A servo rotor that turns at 6000 rpm needs somewhere to correct its balance at each end of its magnet core, and its glass banding, 46.5 mm across, needs protection while the rotor is slid into a 47.4 mm stator bore. One ring sits at each end on the shaft's 26 mm seat, where the front one has 3 mm between the core and a 36 mm collar; the rotor reaches about 100 °C. Two go into every motor, 40,000 a year.

Steel beside the magnets' ends would short-circuit part of their flux, so the ring is aluminium, turned from tube and 3 mm thick to fill the space.

Aluminium grows more than the steel shaft. Over 80 K the fit loses 26 x 11.6 x 10⁻⁶ x 80 = 0.024 mm, so I bore the ring 0.06 mm under the seat and it still grips when hot.

Balance is corrected by adding weight, which leaves no chips near the magnets. Twelve 4 mm holes on a 40.4 mm circle take bonded slugs, each worth up to 6 g mm. On a 38 mm circle the front ring couldn't take them: its holes would begin 17 mm from the axis and the collar reaches 18 mm, so it would cover 1 mm of each hole and a 4 mm slug wouldn't go in. The 40.4 mm circle clears the collar by 0.2 mm and leaves 1.1 mm of wall outside the holes, but only 0.3 mm at the faces, where the chamfers cut into it. That is enough, as a 6 g mm slug pulls outward with 2.4 N at 6000 rpm. Evenly spaced, the empty holes don't disturb the balance.

The outside is 46.6 mm, 0.05 mm proud of the banding all round, so the ring touches the stator first. Its 0.8 mm chamfers help it slide in, and 0.4 mm remains to the bore.

The model, in CadQuery:

```python
"""Balance ring."""

import cadquery as cq

EDGE = 0.3  # the smaller lead-in
MAGNET_D = 46  # 5 thick and 3.9 at the edge: 470 kA/m at peak current, against a knee of 640 at 120 C
BANDING_T = 0.25  # leaves an air gap of 0.45
CORE_SEAT_D = 26
BALANCE_D = MAGNET_D + 2 * BANDING_T + 0.1  # just proud of the banding, which it shields as the rotor goes in
BALANCE_T = 3
BALANCE_EDGE = EDGE
BALANCE_NOSE = 0.8
BALANCE_BORE = CORE_SEAT_D - 0.06  # press fit
BALANCE_HOLES = (12, 4, 40.4)  # count, size, circle, which clears the shaft's collar; weights of up to 6 g mm each are bonded into them, to G2.5 with a half key

result = (
    cq.Workplane("XY")
    .circle(BALANCE_D / 2)
    .circle(BALANCE_BORE / 2)
    .extrude(BALANCE_T)
    .edges(cq.selectors.RadiusNthSelector(-1))
    .chamfer(BALANCE_NOSE)
    .edges(cq.selectors.RadiusNthSelector(0))
    .chamfer(BALANCE_EDGE)
    .faces(">Z")
    .workplane(origin=(0, 0, 0))
    .polarArray(BALANCE_HOLES[2] / 2, 0, 360, BALANCE_HOLES[0])
    .hole(BALANCE_HOLES[1])
)
```
